The fork carries a robot's tilting wrist and houses its gears. Zero is the tilt axis (y); x points forward.

- Forearm: face at x -168, 120 mm pilot 8 mm long, four M8 screws from behind at y ±55, z ±52.
- Tilting part: 68 mm wide, 38 mm radius, with a 66 mm nose; it swings 120° each way. A drilled mark on its right side and one on the fork's front, at y -45, stand in line when it points straight ahead.
- On each side: bearing 70 x 90 x 10 from y 41 to 51 on a 0.5 mm shim, and inside it a seal 70 x 80 x 5.
- Spur gears on each side, y 53 to 63: 93 mm across at x 0, 53 at x -70, 24 at x -105.6. The middle one's pin has a 16 mm foot; the last one's shaft runs in a 40 mm sleeve reaching in to y 33. Both are eccentric by 0.4 mm, to set the mesh. Then an M10 bolt through the pin clamps it to the fork, and two M5 screws, 25 mm above and below the sleeve's middle, clamp the sleeve.
- Bevel gears up to 92 mm across lie between the sleeves.

Loads: 130 N m about x, 100 about y. Grease inside, dust outside. 1,000 a year.

Two cheeks must hold bearings in line and enclose gears on both faces. One casting does that without joints that could shift. I sand-cast it in A356 with cores, age it to T6, and mill both cheeks and the back.

The gap is 71 mm wide, 1.5 mm clear of the tilting part on each side, and is cut away behind for the nose at 120°. Each cheek is 15.5 mm thick between gap and gear pocket. That is just enough for shim, bearing and seal, one behind the other. The pockets are 13 mm deep, open outward, and closed by covers on six M4 screws each.

A room 96 mm high behind the gap takes the bevels and opens toward the forearm. An 8 mm hole joins it to each pocket, so grease reaches both.

The holes for pins and sleeves lie 0.4 mm off the gears' centre line. Turning an eccentric then moves its gear up to 0.4 mm either way along that line. The M8 threads are 19 mm deep, as aluminium needs.

The part in build123d (millimetres):

```python
"""Wrist fork."""

from functools import cache
from math import acos, atan2, cos, degrees, dist, radians, sin, tan
from build123d import *

LOWER_L = 710
ELBOW_OFFSET = 125
FOREARM_L = 850
FLANGE_X = 100
STOCK = 3  # on the machined faces of castings
DRAFT = 2
EDGE = 0.5  # lead-in on bores and shoulders
ECCENTRIC, SLEEVE_WALL = 0.4, 2.5  # the sleeves and pins that set the wrist's meshes
MARK_D = 3
MARK_DEPTH = 1.5
PITCH = {3: 0.5, 4: 0.7, 5: 0.8, 6: 1, 8: 1.25, 10: 1.5, 12: 1.75, 16: 1.5, 20: 2.5}  # M16 is fine, for plugs and sockets


def in_bore(d):
    """A bearing's seat in a housing, in the middle of N7."""
    return round(d - (0.01 if d < 30 else 0.02 if d < 60 else 0.03), 2)


def sleeved(d):
    """The bore that takes a bearing in its eccentric sleeve."""
    return d + 2 * SLEEVE_WALL


SHIM = 0.5
ARM_HALF_TOP = 69
HEAD_HALF = 58
ARM_LUG_Z = 207
ARM_LUG_L = 46
BARREL_R = 74.5
HOUSING_X = (-199, 283)
EAR_Y = (61, 76, 97)
EAR_R = 53
FOREARM_X = (298, 670)
WRIST_PILOT = 120
WRIST_PILOT_L = 8
WRIST_FLANGE_T, WRIST_SCREWS = 12, [(y, z) for y in (-55, 55) for z in (-52, 52)]
WRIST_COLLAR = [(-70, -65, 18), (0, -67), (70, -65, 18), (70, 65, 18), (0, 67), (-70, 65, 18)]
WRIST_SPURS = (1.25, 72, 40, 17)  # module, wheel, idler, pinion
FORK_R = 61
FORK_HALF = 64
FORK_GAP = 35.5
FORK_FLOOR = 51
WRIST_COVER_X = -130
CROSS_SEAT_Y = 33
IDLER_FOOT = 16
IDLER_PIN_Y = (45, 67)
IDLER_BOSS_Y = 26
SLEEVE_SCREW_Z = 25
GREASE_PASSAGE = (-85, 25)
TILT_SEAL = (70, 80, 5)
WRIST_COVER_SCREWS = [(38, -38), (38, 38), (-30, -50), (-30, 50), (-118, -46), (-118, 46)]
TILT_R, TILT_HALF, NOSE_D, NOSE_X = 38, 34, 66, 78
TRUNNION_SEAT_Y = 41  # where each bearing of axis 5 lies on its shim
FLANGE_D = 50
FLANGE_T = 10


def polar(r, angle, about=(0, 0)):
    return about[0] + r * cos(radians(angle)), about[1] + r * sin(radians(angle))


def centres(stage):
    return stage[0] * (stage[1] + stage[2]) / 2


def across(x):
    """A plane seen from the front: the sketch's x and y are the piece's y and z."""
    return Plane.YZ.offset(x)


def outline(points, plane=Plane.XY):
    """A polygon; a third number rounds that corner."""
    with BuildSketch(plane) as sketch:
        with BuildLine():
            Polyline(*[p[:2] for p in points], close=True)
        make_face()
        for x, y, r in (p for p in points if len(p) > 2 and p[2]):
            fillet(sketch.vertices().sort_by_distance((x, y, 0))[0], r)
    return sketch.sketch


def oblong(x0, x1, y0, y1, r=0, plane=Plane.XY):
    return outline([(x0, y0, r), (x1, y0, r), (x1, y1, r), (x0, y1, r)], plane)


def hull(circles, plane=Plane.XY):
    """A band drawn tight round circles (x, y, r), which are listed anticlockwise."""
    pairs = list(zip(circles, circles[1:] + circles[:1]))
    normals = [degrees(atan2(b[1] - a[1], b[0] - a[0]) - acos((a[2] - b[2]) / dist(a[:2], b[:2]))) for a, b in pairs]
    with BuildSketch(plane) as sketch:
        with BuildLine():
            for (a, b), before, after in zip(pairs, normals[-1:] + normals, normals):
                ThreePointArc(polar(a[2], before, a), polar(a[2], before + (after - before) % 360 / 2, a), polar(a[2], after, a))
                Line(polar(a[2], after, a), polar(b[2], after, b))
        make_face()
    return sketch.sketch


def half_section(points, edge=EDGE):
    """The section of a round piece from (diameter, z) or (diameter, z, radius); square outside corners are chamfered."""
    flat = [Vector(p[0] / 2, p[1]) for p in points]
    sense = sum(a.cross(b).Z for a, b in zip(flat, flat[1:] + flat[:1]))
    corners = []
    for given, before, here, after in zip(points, flat[-1:] + flat, flat, flat[1:] + flat[:1]):
        a, b = here - before, after - here
        if edge and len(given) == 2 and here.X and abs(a.dot(b)) < 1e-6 and a.cross(b).Z * sense > 0 and min(a.length, b.length) > 1.9 * edge:
            corners += [tuple(here - a.normalized() * edge)[:2], tuple(here + b.normalized() * edge)[:2]]
        else:
            corners.append((here.X, here.Y, *given[2:]))
    return outline(corners, Plane.XZ)


def stud(section, plane, points, mode):
    """Adds or cuts a round feature at each point of the plane."""
    body = Solid.revolve(section.face(), 360, Axis.Z)
    add([plane.location * Pos(*p) * body for p in points], mode=mode)


def bore(points, face, *steps, plane=Plane.XY, lead=0):
    """Stepped holes from the face: each step is (diameter, where it ends)."""
    way, d = (1 if steps[0][1] > face else -1), steps[0][0]
    rows = [(0, face), (d + 2 * lead, face)] + [(d, face + way * lead)] * bool(lead)
    for (d, z), following in zip(steps, [s[0] for s in steps[1:]] + [0]):
        rows += [(d, z), (following, z)]
    stud(half_section(rows, 0), plane, points, Mode.SUBTRACT)


def blind(points, face, d, end, drill, beyond, plane):
    way = 1 if end > face else -1
    floor = end + way * beyond
    stud(half_section([(0, face), (d, face), (d, end), (drill, end), (drill, floor), (0, floor + way * drill / 2 * tan(radians(20)))], 0), plane, points, Mode.SUBTRACT)


def tapped(points, face, d, end, plane=Plane.XY):
    """Blind threads, drilled three pitches deeper."""
    blind(points, face, d, end, d - PITCH[d], 3 * PITCH[d], plane)


def skim(points, d, face, way, plane=Plane.XY):
    """Takes the stock off a round pad."""
    bore(points, face + way * (STOCK + 2), (d, face), plane=plane)


def slab(sketch, half, taper=DRAFT):
    """A cast body about the plane y = 0, drafted both ways."""
    with BuildPart() as body:
        extrude(sketch, half, taper=taper)
        mirror(about=Plane.XZ)
    return body.part


def facing(at, way):
    """A place on a piece's skin, with z pointing out of it."""
    return Plane(at, z_dir=way).location


def sync_marks(piece):
    for at in SYNC_MARKS[piece]:
        bore(ORIGIN, 1, (MARK_D, -MARK_DEPTH), plane=Plane(at))


ORIGIN = [(0, 0)]
IDLER_X = -centres(WRIST_SPURS)
CROSS_X = IDLER_X - centres((WRIST_SPURS[0], *WRIST_SPURS[2:]))
SLEEVE_SCREWS = [(CROSS_X, -SLEEVE_SCREW_Z), (CROSS_X, SLEEVE_SCREW_Z)]
WRIST_JOINT_X = FOREARM_X[1] + WRIST_FLANGE_T
WRIST_BACK = WRIST_JOINT_X - FOREARM_L
SYNC_MARKS = {"Gear casing": [facing((0, 173, 45), (0, 5, 2))], "Platform": [facing((0, -162.5, 291), (0, -1, 0))],
              "Shoulder housing": [facing((0, 179.5, -25), (0, 1, 0))],
              "Lower arm": [facing((0, -ARM_HALF_TOP - ARM_LUG_L, ARM_LUG_Z), (0, -1, 0)), facing((0, 1 - HEAD_HALF, LOWER_L - EAR_R - 7), (0, -1, 0))],
              "Upper housing": [facing((0, -EAR_Y[2], 7 - EAR_R - ELBOW_OFFSET), (0, -1, 0)), facing((HOUSING_X[1] - 4, -BARREL_R, 0), (0, -1, 0))],
              "Forearm": [facing((-74.5, 0, 315), (-1, 0, 0))],
              "Wrist fork": [facing((FORK_R + 0.8, -45, 0), (1, 0, 0))], "Tilt housing": [facing((NOSE_X - 10, -NOSE_D / 2, 0), (0, -1, 0))],
              "Nose cap": [facing((-NOSE_D / 2, 0, NOSE_X + 3), (-1, 0, 0))], "Tool flange": [facing((-FLANGE_D / 2, 0, FLANGE_X - FLANGE_T / 2), (-1, 0, 0))]}


def shifted(points, by):
    return [(x + by[0], y + by[1]) for x, y in points]


def fork_gap():
    """What the tilt housing sweeps, 120 degrees each way."""
    reach = NOSE_D / 2 + 3
    with BuildSketch(Plane.XZ) as gap:
        add(outline([(-reach / cos(radians(30)), 0), polar(130, -120, polar(reach, -210)), (110, -130), (110, 130), polar(130, 120, polar(reach, 210))]))
        Circle(TILT_R + 5)
    return gap.sketch


@cache
def fork_skin():
    half = FORK_HALF + STOCK
    with BuildPart() as skin:
        add(slab(outline([(WRIST_COVER_X - 10, -FORK_R - 3), (FORK_R + 2, -FORK_R - 2, FORK_R), (FORK_R + 2, FORK_R + 2, FORK_R), (WRIST_COVER_X - 10, FORK_R + 3)], Plane.XZ), half, 1.5))
        extrude(outline(WRIST_COLLAR, across(WRIST_BACK - STOCK)), WRIST_COVER_X - 3 - WRIST_BACK + STOCK)
        chamfer(skin.faces().filter_by(Axis.X).filter_by_position(Axis.X, WRIST_COVER_X - 4, WRIST_COVER_X - 2).edges().filter_by(lambda e: abs(e.center().Y) > 69.9), 2)
    return skin.part


@cache
def fork_rooms():
    """The gap for the tilt housing, and the room of the bevel gears."""
    with BuildPart() as gap:
        extrude(fork_gap(), FORK_GAP, both=True)
    with BuildPart() as bevels:
        extrude(hull([(WRIST_BACK - 20, 0, 48), (CROSS_X, 0, 48)], Plane.XZ), CROSS_SEAT_Y - 3, both=True)
        fillet(bevels.edges().filter_by(Axis.Y, reverse=True), 5)
        for side in (1, -1):  # round the threads of the idlers' bolts
            extrude(hull([(IDLER_X, 0, 11), (IDLER_X + 20, 0, 11)], Plane.XZ.offset(side * IDLER_BOSS_Y)), side * 10, mode=Mode.SUBTRACT)
    return gap.part, bevels.part


def spur_room(y, grow=0):
    return hull([(CROSS_X, 15, 20 + grow), (CROSS_X, -15, 20 + grow), (0, 0, 48.5 + grow)], Plane.XZ.offset(y))


@cache
def fork_casting():
    with BuildPart() as fork:
        add(fork_skin())
        add(list(fork_rooms()), mode=Mode.SUBTRACT)
        for side in (1, -1):
            loft([spur_room(side * (FORK_FLOOR + 2), -2.5), spur_room(side * (FORK_HALF + 4), -2)], mode=Mode.SUBTRACT)
    return fork.part


with BuildPart() as fork:
    add(fork_casting())
    skim(ORIGIN, 220, WRIST_BACK, -1, Plane.YZ)
    bore(ORIGIN, WRIST_BACK, (WRIST_PILOT, WRIST_BACK + WRIST_PILOT_L + EDGE), plane=Plane.YZ, lead=1)
    tapped(WRIST_SCREWS, WRIST_BACK, 8, WRIST_BACK + 19, Plane.YZ)
    for side in (1, -1):
        extrude(oblong(WRIST_COVER_X - 3, 100, -100, 100, plane=Plane.XZ.offset(side * FORK_HALF)), side * 10, mode=Mode.SUBTRACT)
        extrude(spur_room(side * FORK_FLOOR), side * 20, mode=Mode.SUBTRACT)
        bore(ORIGIN, side * FORK_FLOOR, (in_bore(90), side * (TRUNNION_SEAT_Y - SHIM)), (TILT_SEAL[1], side * TILT_HALF), plane=Plane.XZ, lead=EDGE)
        bore([(CROSS_X, ECCENTRIC)], side * FORK_FLOOR, (sleeved(35), side * (CROSS_SEAT_Y - SHIM)), (30, side * 25), plane=Plane.XZ)
        tapped(shifted(SLEEVE_SCREWS, (0, ECCENTRIC)), side * FORK_FLOOR, 5, side * (FORK_FLOOR - 12), Plane.XZ)
        bore([(IDLER_X, ECCENTRIC)], side * FORK_FLOOR, (IDLER_FOOT, side * (IDLER_PIN_Y[0] - EDGE)), (10, side * 25), plane=Plane.XZ, lead=EDGE)
        bore([GREASE_PASSAGE], side * FORK_FLOOR, (8, side * 25), plane=Plane.XZ)
        tapped(WRIST_COVER_SCREWS, side * FORK_HALF, 4, side * (FORK_HALF - 10), Plane.XZ)
    sync_marks("Wrist fork")

result = fork.part
```
